- Carries one small nozzle motor up and down on a placing head. Its twin runs 21 mm away; 1,200 a year.
- Datum: nozzle axis, at the motor's mounting face, which looks down.
- Motor: 20 mm square, 30 mm tall, pilot 15 mm; four M2 threads 2.5 mm deep on a 16 mm square. Use M2 × 8 screws.
- Rail carriage: face 14 mm behind the axis; four M3 threads 3 mm deep, 15 mm across by 10 mm high, centred 41.5 mm up. Use M3 × 6 screws.
- Drive roller: presses down from 88.4 mm up, 11.5 to 14.5 mm behind the axis, and wanders up to 6.5 mm sideways.
- Return spring: hooks to a 3 mm m6 post 41 mm up, on the centre line.
- Load: 30 N if the nozzle strikes something.
- Every gram moves.

Motor, carriage and roller line up in an L: a foot under the motor, and a tall web on the carriage whose top edge is the roller's track. I mill it in one piece from aluminium and anodise it black, so no joint can shift the nozzle's axis.

The screws set both thicknesses. An M2 × 8 through a 5.8 mm foot enters the motor by 2.2 mm of its 2.5. An M3 × 6 through a 3.5 mm web enters the carriage by 2.5 mm of its 3.

The width is 20.2 mm, just over the motor, and leaves 0.8 mm to the twin. It also keeps the wandering roller on the edge. The web stands 0.5 mm behind the motor.

A strike bends the web with 30 N × 12.25 mm = 368 Nmm, or 13 MPa across the lower carriage screws. The foot has a 15.1 mm bore to centre the motor. A 2.98 mm hole in the web, with a lead-in at the back, takes the spring's post as a press fit.

The part in build123d (millimetres):

```python
"""Z slide. Carries a nozzle motor; the rocker's roller presses on its top edge."""

import math
from build123d import *

RIGHT = (1, 0, 0)
BACK = (0, 1, 0)
FRONT = (0, -1, 0)
UP = (0, 0, 1)
SIDES = (-1, 1)
DOWEL_HOLE = 2.98  # reamed, for 3 m6
LEAD_IN = 0.3
NOZZLE_Y = -24
Z_RAIL = (-25, 45)
Z_GUIDE_H = 10
Z_CARRIAGE_L = 28.9
Z_CARRIAGE_HOLES = (15, 10)
Z_CARRIAGE_Z = Z_RAIL[1] - Z_CARRIAGE_L / 2
Z_MOTOR_Z = 67
ROCKER_R = 17
ROCKER_ANGLE = 55
ROLLER_D = 7
ROLLER_Z = ROCKER_R * math.sin(math.radians(ROCKER_ANGLE))
SLIDE_Z, SLIDE_W, SLIDE_WEB, SLIDE_FOOT = -11, 20.2, 3.5, 5.8
SLIDE_BACK, SLIDE_TOP = -NOZZLE_Y - Z_GUIDE_H, Z_MOTOR_Z + ROLLER_Z - ROLLER_D / 2 - SLIDE_Z
C_MOTOR_HOLES = 16
SPRING_POST_Z = (30, 87.5)


def at(point, out=UP, across=None):
    """A place at point, with its z along out and its x along across."""
    return Location(Plane(origin=point, z_dir=out, x_dir=across or (BACK if out[0] and not out[1] else RIGHT)))


def square(pitch, other=None):
    return [(a * pitch / 2, b * (other or pitch) / 2) for a in SIDES for b in SIDES]


def outline(points):
    """A sketch through corners (x, y), or (x, y, radius) where they are round."""
    with BuildSketch() as sketch:
        Polygon(*[p[:2] for p in points], align=None)
        for x, y, r in [p for p in points if len(p) == 3]:
            fillet(sketch.vertices().sort_by_distance((x, y, 0))[0], r)
    return sketch.sketch


def holes(points, out, d, depth):
    """Holes in the face that looks along out."""
    with Locations(*[at(p, out) for p in points]):
        Cylinder(d / 2, depth, align=(Align.CENTER, Align.CENTER, Align.MAX), mode=Mode.SUBTRACT)


def eased(points, out, d):
    """A lead-in at the mouths of holes d across."""
    with Locations(*[at(p, out) for p in points]):
        Cone(d / 2, d / 2 + LEAD_IN, LEAD_IN, align=(Align.CENTER, Align.CENTER, Align.MAX), mode=Mode.SUBTRACT)


with BuildPart() as slide:
    web = SLIDE_BACK - SLIDE_WEB
    with BuildSketch(Plane.YZ):
        add(outline([(-SLIDE_W / 2, -SLIDE_FOOT), (SLIDE_BACK, -SLIDE_FOOT), (SLIDE_BACK, SLIDE_TOP), (web, SLIDE_TOP), (web, 0), (-SLIDE_W / 2, 0)]))
    extrude(amount=SLIDE_W / 2, both=True)
    holes([(0, 0, 0)], UP, 15.1, SLIDE_FOOT)
    holes([(*p, 0) for p in square(C_MOTOR_HOLES)], UP, 2.2, SLIDE_FOOT)
    holes([(x, web, Z_CARRIAGE_Z - SLIDE_Z + z) for x, z in square(*Z_CARRIAGE_HOLES)], FRONT, 3.2, SLIDE_WEB)
    holes([(0, web, SPRING_POST_Z[0] - SLIDE_Z)], FRONT, DOWEL_HOLE, SLIDE_WEB)
    eased([(0, SLIDE_BACK, SPRING_POST_Z[0] - SLIDE_Z)], BACK, DOWEL_HOLE)

result = slide.part
```
